After each squeeze a crimping tool's two handles must spread again by themselves, pushed by a few newtons at two 3 mm pins, one in each handle. From the axis of a fixed 6 mm pin on the tool's centreline, these stand 15.5 mm toward the grips and 25.9 mm to either side when open, and 15.8 and 18.4 mm when shut. Between the handles' cheeks there is 7.2 mm of width, a fixed strip of steel passes 5.9 mm from the axis, and each of the 50,000 springs made a year must last 20,000 squeezes.

A torsion spring on the fixed pin pushes both handles with one piece. It is coiled from 1.1 mm music wire.

The mean coil radius is 4 mm. That leaves 0.45 mm round the pin for the coil to tighten, and its outside, at 4.55 mm, clears the steel strip by 1.3 mm. About 3.2 turns at 1.15 mm pitch make it 4.7 mm wide, inside the 7.2 mm between the cheeks.

The legs are 32 mm long and bear on the inner sides of the handle pins. The contact point slides along them from 29.6 mm open to 23.5 mm shut, so they always reach past the pins.

Closing turns each leg by about 12.7 degrees in the direction that winds the coil up. The spring is drawn in its free shape. Wound to the shape in which it sits with the handles open, it would miss its task: it would push with nothing at the open pins and with less than 3 N at the shut ones. So each leg is wound 12 degrees further out, at 59.6 degrees to the centreline instead of 47.6. Fitted, it pushes each pin with about 2 N open and 5.5 N shut. The bending stress peaks near 1,100 MPa, about half the wire's strength, which music wire bears for more than 20,000 squeezes.

CAD program (FreeCAD, mm):

```python
"""Handle spring, in its free shape."""

from math import asin, atan2, cos, degrees, radians, sin, sqrt

import FreeCAD as App
import Part
from FreeCAD import Vector

PEG_D = 3
PIVOT_X = -20
PIN_Y = 20.5
OPEN = 18
ANCHOR = (35.4, -5.8)
SPRING_WIRE, SPRING_R, SPRING_TURNS, SPRING_PITCH, SPRING_LEG = 1.1, 4, 3, 1.15, 32  # handle spring
SPRING_SET = 12  # degrees that each leg is wound further out than it sits with the handles open


def lever_at(turned=0):
    return App.Placement(Vector(PIVOT_X, PIN_Y, 0), App.Rotation(Vector(0, 0, 1), OPEN - turned))


def aim(to, beside=0):
    """Heading and length of the line from the origin that leaves a point so far to its left."""
    return degrees(atan2(to.y, to.x) - asin(beside / to.Length)), sqrt(to.Length**2 - beside**2)


LEG_ANGLE, _ = aim(
    lever_at().multVec(Vector(*ANCHOR, 0)),
    SPRING_R + (PEG_D + SPRING_WIRE) / 2,
)
FREE_ANGLE = LEG_ANGLE + SPRING_SET
SPRING_WRAP = 360 * SPRING_TURNS + 180 - 2 * FREE_ANGLE


def spring_path():
    height = SPRING_PITCH * SPRING_WRAP / 360
    helix = Part.makeHelix(SPRING_PITCH, height, SPRING_R)
    coil = helix.translated(Vector(0, 0, -height / 2)).Edges[0]
    start, end = coil.Vertexes[0].Point, coil.Vertexes[-1].Point
    heading = radians(SPRING_WRAP + 90)
    leg = Vector(cos(heading), sin(heading), 0) * SPRING_LEG
    return Part.Wire(
        [
            Part.makeLine(start - Vector(0, SPRING_LEG, 0), start),
            coil,
            Part.makeLine(end, end + leg),
        ]
    )


section = Part.makeCircle(
    SPRING_WIRE / 2,
    Vector(SPRING_R, -SPRING_LEG, -SPRING_PITCH * SPRING_WRAP / 720),
    Vector(0, 1, 0),
)
spring = spring_path().makePipeShell([Part.Wire([section])], True, False)
spring = spring.rotated(Vector(0, 0, 0), Vector(0, 0, 1), FREE_ANGLE + 90)

result = spring
Part.show(result)
```
